Job: to cover the back of a left prosthetic hand round a removable service panel. Technicians take it off to reach the finger screws, so it must come away toward the back without disturbing anything else.

Requirements, from the wrist face (x to the fingers, y to the back, z to the thumb side):
- Three frame posts, 6 mm across with 1.7 mm pilots: at x = 45, z = 23.5 and -23.5, top at y = 16; at x = 17, z = 0, top at y = 18.
- The panel lies flush in the surface, from x = 13 to 66 and up to 55 mm wide.
- The palm cover meets it at y = 3 on the little finger's side.
- The thumb needs the room below y = 4.5 as far as x = 53. The hand's inside must be closed off there.
- The frame's spine, a plate from y = 4 to 8.5, ends toward the thumb on a line from x = 9, z = 20 to x = 42, z = 27, and on at z = 27 to x = 60.
- The knuckle fairing begins between x = 79 and 89 across the back. Below y = 5 its sides reach back to x = 70.5 beside the index and x = 63 beside the little finger; above that they slope forward. On the thumb's side its block begins under the shell at x = 62, with its top at y = 4.
- The surface is flush all round, at most at y = 25.4. No grip load; a silicone glove goes over it.
- Quantity: 350 a year.

I want no screw heads on the outside, where the glove would rub. So the three fixing tabs reach in under the panel's opening. With the panel off, all three screws are in sight, and the shell then lifts straight toward the back.

Each tab is 2 mm thick and 7 mm wide, with a 2.5 mm hole, and hangs from the skin by a short riser so that it lands on its post. The skin itself is 1.6 mm thick, which is enough for a cover that carries no grip. Gaps to panel and fairing are 0.25 mm.

Above the thumb the shell's edge stops at y = 4.5, which would leave the hand open from the side. A shelf 1.6 mm thick, just above that edge, closes it as far as x = 64. It has a 2 mm vent. The fairing's block begins only at x = 62, so a shelf that ended with the thumb's opening, at x = 58, would leave a hole of about 4 by 11 mm between them, from the thumb's room into the hand. At x = 64 the shelf laps 2 mm over the block, 0.8 mm above its top.

The shelf is an undercut that would need a slide in a mould. The tabs lie below the panel's opening and would need none. Sintering in PA12 makes the shelf at no extra cost. The shell is then tumbled and painted.

The model, in FreeCAD:

```python
"""Back shell."""

import math
import FreeCAD as App
import Part
from FreeCAD import Vector

SHELL_WALL = 1.6
GAP = 0.25
SKIN_ROWS = [  # x, thumb side, little side, palm, back, fullness of back and palm
    (10.2, 23.6, -25, -23.8, 23.4, (2, 2.6)), (20, 29.4, -31, -23.6, 24.2, (2.2, 3.5)), (29, 34, -35.6, -21.4, 25, (2.4, 4.4)),
    (38, 37.4, -38.6, -16.8, 25.4, (2.7, 5.4)), (47, 39.4, -39.9, -15, 25.4, (3, 6)), (57, 40.2, -40.2, -15, 25, (3.3, 6)),
    (68, 40.2, -40.2, -15, 24.2, (3.6, 5.6)), (80, 39.8, -39.8, -14.6, 22.6, (3.7, 5)), (88, 38.9, -38.2, -14, 20.4, (3.7, 5)),
    (96, 36, -34, -13, 15, (3.5, 5))]
SPLIT_Y = 3
THUMB_EDGE = [(0, 4.5), (53, 4.5, 6), (58, -9, 2), (90, -9)]  # the back shell's edge: x, y
BACK_SEAM = [(86, 45), (86, 24, 20), (89, 7, 20), (85, -13, 20), (79, -24, 10), (79, -45)]  # x, z
SIDE_SEAM, SIDE_SEAM_SHIFT = [(70.5, -30), (70.5, 5), (76, 6, 4), (81, 13, 15), (92, 22)], -7.5  # x, y beside the index; shifted beside the little finger
PANEL = [(13, -14, 3), (24, -21, 30), (44, -27.5, 30), (66, -27.5, 2), (66, 27.5, 2), (44, 27.5, 30), (24, 21, 30), (13, 14, 3)]  # x, z
SHELL_TABS = [(45, 23.5, 16), (45, -23.5, 16), (17, 0, 18)]  # x, z, and the height of the post
SPINE_Y = 4
SPINE = [(9, -21), (30, -30), (40, -34.5), (57.5, -34.5, 2), (57.5, -26), (66, -25.2, 2), (66, -18.6, 2), (62, -18.6), (62, -7), (69.5, -7, 2), (69.5, 25.5), (60, 27), (42, 27), (9, 20)]  # x, z
SCOOP_VENT = (2, 20, 25.5)
SCOOP_END = 64  # the shelf above the thumb laps 2 mm over the fairing's block, which begins at x = 62


def outline(corners):
    """A face through corners (x, y), or (x, y, radius) where they are rounded."""
    points = [Vector(c[0], c[1], 0) for c in corners]
    turns = []
    for k, c in enumerate(corners):
        p = points[k]
        if len(c) > 2:
            a = (points[k - 1] - p).normalize()
            b = (points[(k + 1) % len(points)] - p).normalize()
            half = a.getAngle(b) / 2
            reach = c[2] / math.tan(half)
            middle = p + (a + b).normalize() * (c[2] / math.sin(half) - c[2])
            turns.append((p + a * reach, middle, p + b * reach))
        else:
            turns.append((p,))
    edges = []
    for k, turn in enumerate(turns):
        edges.append(Part.LineSegment(turns[k - 1][-1], turn[0]).toShape())
        if len(turn) > 1:
            edges.append(Part.Arc(*turn).toShape())
    return Part.Face(Part.Wire(edges))


def prism(face, axis, low, high):
    """The face drawn along an axis from low to high. Its own axes are x, z along "Y"; x, y along "Z"."""
    way = Vector(0, 0, 1)
    if axis == "Y":
        face = face.rotated(Vector(0, 0, 0), Vector(1, 0, 0), 90)
        way = Vector(0, 1, 0)
    return face.translated(way * low).extrude(way * (high - low))


def block(x, y, z):
    return Part.makeBox(x[1] - x[0], y[1] - y[0], z[1] - z[0], Vector(x[0], y[0], z[0]))


def spline(points, lift):
    """A cubic curve through points at even parameters; lift leads from each end to the pole next to it."""
    last = len(points) - 1
    poles = [points[0], points[0] + lift, *points[1:-1], points[-1] + lift, points[-1]]
    for _ in range(60):
        for i in range(1, last):
            a, b, c = (3, 7, 2) if i == 1 else (2, 7, 3) if i == last - 1 else (2, 8, 2)
            poles[i + 1] = (points[i] * 12 - poles[i] * a - poles[i + 2] * c) * (1 / b)
    curve = Part.BSplineCurve()
    curve.buildFromPolesMultsKnots(poles, [4] + [1] * (last - 1) + [4], [float(k) for k in range(last + 1)], False, 3)
    return curve.toShape()


def section(x, thumb, little, palm, back, *n):
    """The outline across x; n is its fullness towards the back and the palm."""
    z, half, edges = (thumb + little) / 2, (thumb - little) / 2, []
    for high, power in zip((back, palm), n):
        turns = [k * math.pi / 400 for k in range(401)]
        rise = [abs(math.sin(t)) ** (2 / power) if 0 < k < 400 else 0 for k, t in enumerate(turns)]
        fine = [Vector(x, high * r, z - half * math.copysign(abs(math.cos(t)) ** (2 / power), math.cos(t))) for t, r in zip(turns, rise)]
        run = [0]
        for a, b in zip(fine, fine[1:]):
            run.append(run[-1] + (b - a).Length)
        points = [fine[0]]
        for k in range(1, 12):
            s = run[-1] * k / 12
            i = sum(r <= s for r in run) - 1
            points.append(fine[i] + (fine[i + 1] - fine[i]) * ((s - run[i]) / (run[i + 1] - run[i])))
        points.append(fine[-1])
        edges.append(spline(points, Vector(0, math.copysign(run[-1] / 36, high), 0)))
    return Part.Wire(edges)


def even(rows, count):
    """Rows at even steps, on curves that pass through the given ones and never overshoot them."""
    flat = [(*r[:5], *r[5]) for r in rows]
    steps = [math.hypot(b[0] - a[0], max(abs(v - u) for u, v in zip(a[1:5], b[1:5]))) for a, b in zip(flat, flat[1:])]
    rates = [[(v - u) / h for u, v in zip(a, b)] for a, b, h in zip(flat, flat[1:], steps)]
    slopes = [rates[0], *([2 * p * q / (p + q) if p * q > 0 else 0 for p, q in zip(a, b)] for a, b in zip(rates, rates[1:])), rates[-1]]
    out = []
    for i in range(count):
        s, k = i * sum(steps) / (count - 1), 0
        while k < len(steps) - 1 and s > steps[k]:
            s, k = s - steps[k], k + 1
        t, h = s / steps[k], steps[k]
        out.append([(1 + 2 * t) * (1 - t) ** 2 * a + t * (1 - t) ** 2 * h * p + t * t * (3 - 2 * t) * b + t * t * (t - 1) * h * q
                    for a, b, p, q in zip(flat[k], flat[k + 1], slopes[k], slopes[k + 1])])
    return out


def skin(wall=0.0):
    """A smooth solid along x through SKIN_ROWS. With wall: the room inside it, which runs past both ends."""
    rows = SKIN_ROWS
    if wall:
        near = [(rows[max(k - 1, 0)], rows[min(k + 1, len(rows) - 1)]) for k in range(len(rows))]
        rows = [(r[0], *(r[i] + side * wall * math.hypot(1, (b[i] - a[i]) / (b[0] - a[0])) for i, side in ((1, -1), (2, 1), (3, 1), (4, -1))), r[5])
                for r, (a, b) in zip(rows, near)]
        rows = [(rows[0][0] - 0.5, *rows[0][1:]), *rows[1:-1], (rows[-1][0] + 0.5, *rows[-1][1:])]
    return Part.makeLoft([section(*r) for r in even(rows, 16)], True, False, False, 8)


def post(d, x, z, low, high):
    return Part.makeCylinder(d / 2, high - low, Vector(x, low, z), Vector(0, 1, 0))


def knuckle_zone(gap=0.0):
    """All that lies beyond the seam between the shells and the knuckle fairing."""
    def moved(line, by, up=0):
        return [(c[0] + by, c[1] + up, *c[2:]) for c in line]

    zone = prism(outline([*moved(BACK_SEAM, -gap), (130, -45), (130, 45)]), "Y", -30, 40)
    sides = []
    for shift, z in ((0, (22, 45)), (SIDE_SEAM_SHIFT, (-45, -24))):
        sides.append(prism(outline([*moved(SIDE_SEAM, shift - gap, gap), (120, SIDE_SEAM[-1][1] + gap), (120, SIDE_SEAM[0][1] + gap)]), "Z", *z))
    return zone.multiFuse(sides).removeSplitter()


def panel_zone(gap=0.0):
    plan = outline(PANEL)
    if gap:
        plan = plan.makeOffset2D(gap)
    return prism(plan, "Y", 10, 40)


def reach(a, b, at, w):
    return sorted((at + w * a, at + w * b)) if w else (at - 3.5, at + 3.5)


blocks = []
for x, z, y in SHELL_TABS:
    way = (0, math.copysign(1, z)) if z else (-1, 0)
    blocks.append(block(reach(-3, 6.5, x, way[0]), (y, y + 2), reach(-3, 6.5, z, way[1])))
    blocks.append(block(reach(2.8, 6.5, x, way[0]), (y, 30), reach(2.8, 6.5, z, way[1])))
scoop = [(x, z + 0.4) for x, z in (SPINE[-1], SPINE[-2], (SCOOP_END, SPINE[-2][1]))]
tabs = prism(outline([*scoop, (scoop[-1][0], 45), (scoop[0][0], 45)]), "Y", THUMB_EDGE[0][1] + 0.3, THUMB_EDGE[0][1] + 0.3 + SHELL_WALL)
tabs = tabs.multiFuse(blocks).removeSplitter()
tabs = tabs.common(skin(SHELL_WALL / 2))
tabs = tabs.common(block((SKIN_ROWS[0][0], 90), (0, 40), (-50, 50)))

shell = skin().cut(skin(SHELL_WALL))
shell = shell.cut(prism(outline([*THUMB_EDGE, (THUMB_EDGE[-1][0], -40), (0, -40)]), "Z", 0, 50))
shell = shell.cut(block((0, 100), (-40, SPLIT_Y + GAP / 2), (-50, 0.5)))
shell = shell.cut(knuckle_zone(GAP))
shell = shell.fuse(tabs).removeSplitter()
shell = shell.cut(post(*SCOOP_VENT, SPINE_Y, THUMB_EDGE[0][1] + 2))
shell = shell.cut(panel_zone(GAP).cut(skin(SHELL_WALL + GAP)))
for x, z, y in SHELL_TABS:
    shell = shell.cut(post(2.5, x, z, y - 1, y + 2.1))

result = shell
Part.show(result)
```
